Along a drill's feed beam runs a carriage that must neither tip forward nor lift off. The rail guides it; each beam has a left and a right one, alike.

Datum: front face and outer side of the beam tube that carries the rail.

- Tube: 80 mm wide, 1,700 mm long, welded to the rail.
- Two plates are welded on as well: one, 20 mm thick, to the tube's outer side, ending 40 mm behind its front face; and one of the rod clamp to the front of the rail's top 215 mm, 25 mm inside the tube's outer side.
- The carriage plate's back is 30 mm in front of the tube's face where the guides sit, and 27 mm inward of a line 8 mm outside the tube's side.
- Bronze guides 120 mm long, two on each rail, grip it from the front, the edge and behind. Behind, they may begin 14 mm outside the tube's side. Their outer ends lie 72 mm outside it.
- Each guide pulls or pushes with up to 13 kN, square to the tube's face.
- The guides want about 0.15 mm of play over the full length.
- Rock dust and water. 160 a year.

Straightness over 1.7 m is the hard part, and welding spoils it. So the rail is plain S355 flat bar, 120 x 20 mm when finished, sawn to length and welded on. Only when all the beam's welding is done, that of the two plates included, are its running faces milled, on both rails of the beam together.

The bar covers the tube's 80 mm and stands 40 mm past its side. There the guides reach round it, with 26 mm of contact behind. At 13 kN and 27 mm from the tube, the overhang sees about 44 MPa over a guide's length, and the bronze about 4 MPa.

Behind the outer edge a rebate 30 mm wide and 2 mm deep leaves a lip of 18 mm. It gives the rear guide a true face of its own, and the cutter stays 10 mm clear of the tube and its weld. The plate on the tube's side stands 10 mm further out than the rebate's inner edge, so the cutter comes from the side, not from behind: it has 42 mm in front of that plate, and one of 32 mm passes with 10 mm to spare.

The front stands 20 mm before the tube, which leaves 10 mm for bronze under the carriage plate. The running faces stay unpainted.

The part in build123d (millimetres):

```python
"""Feed rail."""

import functools
import math
from build123d import *

PLATE = 20
MAST_Z = (-710, 990)
RAIL_W = 120
RAIL_LIP = 18
RAIL_REBATE = 30
S355 = "structural steel S355"
ORANGE = "#f4480c paint"
CUT = Mode.SUBTRACT


def closed(turns):
    """The face inside a row of turns, each one point or the three points of an arc, joined by straights."""
    edges = []
    for turn, following in zip(turns, turns[1:] + turns[:1]):
        if len(turn) == 3:
            edges.append(Edge.make_three_point_arc(*turn))
        if (turn[-1] - following[0]).length > 1e-6:
            edges.append(Edge.make_line(turn[-1], following[0]))
    face = Face(Wire(edges))
    return face if face.normal_at().Z > 0 else -face


def outline(corners):
    """A polygon; a corner's third number is its radius."""
    turns = []
    for before, (x, y, *r), after in zip(corners[-1:] + corners[:-1], corners, corners[1:] + corners[:1]):
        at = Vector(x, y)
        if not any(r):
            turns.append([at])
            continue
        u, v = ((Vector(*p[:2]) - at).normalized() for p in (before, after))
        half = math.acos(u.dot(v)) / 2
        leg = r[0] / math.tan(half)
        turns.append([at + u * leg, at + (u + v).normalized() * (r[0] / math.sin(half) - r[0]), at + v * leg])
    return closed(turns)


def rect(x0, x1, y0, y1, r=0):
    return outline([(x0, y0, r), (x1, y0, r), (x1, y1, r), (x0, y1, r)])


def block(x0, x1, y0, y1, z0, z1, r=0, mode=Mode.ADD):
    extrude(Pos(0, 0, z0) * rect(x0, x1, y0, y1, r), z1 - z0, mode=mode)


PIECES = {}


def listed(make, name, entry):
    make = functools.cache(make)
    make.piece = name or make.__name__[5:].replace("_", " ").capitalize()
    PIECES[make.piece] = entry
    return make


def made(material, finish, **more):
    return lambda make: listed(make, None, {"folder": make.__name__[5:], "material": material, "finish": finish, **more})


@made(S355, ORANGE)
def make_feed_rail():
    """Face, edge and rebate are milled on the welded beam, and left bare.
    Drawn about the bar's middle, x forward and y outward: the tube's front face lies at x = -10, its outer side at y = 20."""
    with BuildPart() as p:
        block(-PLATE / 2, PLATE / 2, -RAIL_W / 2, RAIL_W / 2, 0, MAST_Z[1] - MAST_Z[0])
        block(-PLATE / 2, PLATE / 2 - RAIL_LIP, RAIL_W / 2 - RAIL_REBATE, RAIL_W / 2, 0, MAST_Z[1] - MAST_Z[0], mode=CUT)
    return p.part


result = make_feed_rail()
```
